An equipment box on a lifter's arm is a C-shaped sheet, open at the front and at both ends. Close all three openings with one removable part. 100 a year.

Datum is the middle of the box's front plane. The box is 172 mm wide between its open ends, 380 mm high and 160 mm deep behind that plane. Its front lips have M4 threads 60 mm either side of centre and 175 mm above and below it. A valve block stands directly on the box's top and overhangs one end, so nothing may rise above the top face.

The cover carries no load beyond a knock from a hand or a sheet's edge. A fitter removes it with one hand. The box is coated, and its width may vary by a millimetre. Rain may splash it.

The cover comes off one-handed, so weight matters more than strength. A U in 1.5 mm DC01 weighs about 2.2 kg and still shrugs off a knock, because each bend stiffens the face.

Two bends are enough. The face covers the front, and two cheeks run back the full 160 mm over the open ends. The inside width is 175 mm, which leaves 1.5 mm on each side for the box's coating and the cover's own bending error. A tighter fit would scrape the paint or jam.

Its height is 377 mm, 1.5 mm less than the box at the top and at the bottom. The box's full 380 mm would leave no gap under the overhanging block, so the cheek's top edge would scrape or jam there when the cover is pulled off forward. The box's own sheet is 4 mm thick, so the shorter cheeks still cover its open ends.

Four 4.5 mm holes match the threads in the lips, with half a millimetre of play for the M4 screws. Laser cutting and a press brake make it without tooling, and powder coat keeps the thin sheet from rusting.

CAD program (CadQuery, mm):

```python
"""Box cover, drawn face up: the origin is the middle of the box's front plane, y points up the box and z forward out of it."""

import cadquery as cq

BOX_W = 172
BOX_H = 380
BOX_DEEP = 160
BOX_LID_T = 1.5
BOX_LID_GAP = 1.5  # at top and bottom, so that the cheek passes under the valve block
BOX_LID_SCREWS = [(x, y) for x in (-60, 60) for y in (-175, 175)]

t, half = BOX_LID_T, BOX_W / 2 + 2 * BOX_LID_T
length = BOX_H - 2 * BOX_LID_GAP

inside = (
    cq.Workplane("XY", origin=(0, 0, -BOX_DEEP))
    .box(2 * (half - t), length, BOX_DEEP, centered=(True, True, False))
    .edges("|Y and >Z")
    .fillet(t)
)
cover = (
    cq.Workplane("XY", origin=(0, 0, -BOX_DEEP))
    .box(2 * half, length, BOX_DEEP + t, centered=(True, True, False))
    .edges("|Y and >Z")
    .fillet(2 * t)
    .cut(inside)
)
screw_holes = cq.Workplane("XY").pushPoints(BOX_LID_SCREWS).circle(4.5 / 2).extrude(t)

result = cover.cut(screw_holes)
```
